A wheel servo is held by its two ears, 27.5 mm off a flat plate 20 mm wide, and one of these parts fills the space under each ear. Two M3 screws, 10 mm apart across the plate, run through plate, part and ear; the servo's case is 4.55 mm from their line on one side, and the ear ends 2.5 mm from it on the other. At one end of the servo a flat lead 3.9 mm wide comes out on the centreline, 5 mm above the plate, and has to get past. Each ear pushes or pulls with up to 28 N. We use 12 a year on an indoor robot, and the same part should serve both ends.

With 28 N on about 100 mm² the stress is negligible. What matters is a square column that keeps the ear level when the screws are tight. At 12 a year I print it in ABS: 27.5 mm tall, 20 mm wide like the plate, and 7.5 mm thick.

The thickness comes from the servo. One face stands 0.25 mm off the case, so the block slides in beside it. The other lies 3.2 mm past the screw line, which covers the whole ear and leaves 1.5 mm of wall outside the 3.4 mm holes.

A notch 4.4 mm wide and 7 mm high in the foot lets the lead out, and 1.1 mm of plastic stays between it and each screw hole. Only one end of the servo needs the notch, but with it in every block there is a single part to print. It prints with the foot upward, so the notch is open at the top and needs no support.

CAD program (CadQuery, mm):

```python
"""Servo block. Stands on the shank plate; the servo's case lies toward -x of the screws."""

import cadquery as cq

M3_CLEAR = 3.4
LINK_W = 20
BLOCK_L, BLOCK_T = 27.5, 7.5
BLOCK_PLAY = 0.25  # to the servo's case
BLOCK_NOTCH_W, BLOCK_NOTCH_L = 4.4, 7  # lets the servo's lead out
CASE_L = 40.4
EAR_PITCH = 49.5
EAR_ACROSS = 10
EAR_SIDES = (-EAR_ACROSS / 2, EAR_ACROSS / 2)

block = (
    cq.Workplane("XY")
    .center(BLOCK_T / 2 + BLOCK_PLAY - (EAR_PITCH - CASE_L) / 2, 0)
    .rect(BLOCK_T, LINK_W)
    .extrude(BLOCK_L)
    .edges("|Z")
    .fillet(0.6)
)
screws = (
    cq.Workplane("XY")
    .pushPoints([(0, y) for y in EAR_SIDES])
    .circle(M3_CLEAR / 2)
    .extrude(BLOCK_L)
)
notch = cq.Workplane("XY").box(
    3 * BLOCK_T, BLOCK_NOTCH_W, BLOCK_NOTCH_L, centered=(True, True, False)
)

result = block.cut(screws).cut(notch)
```
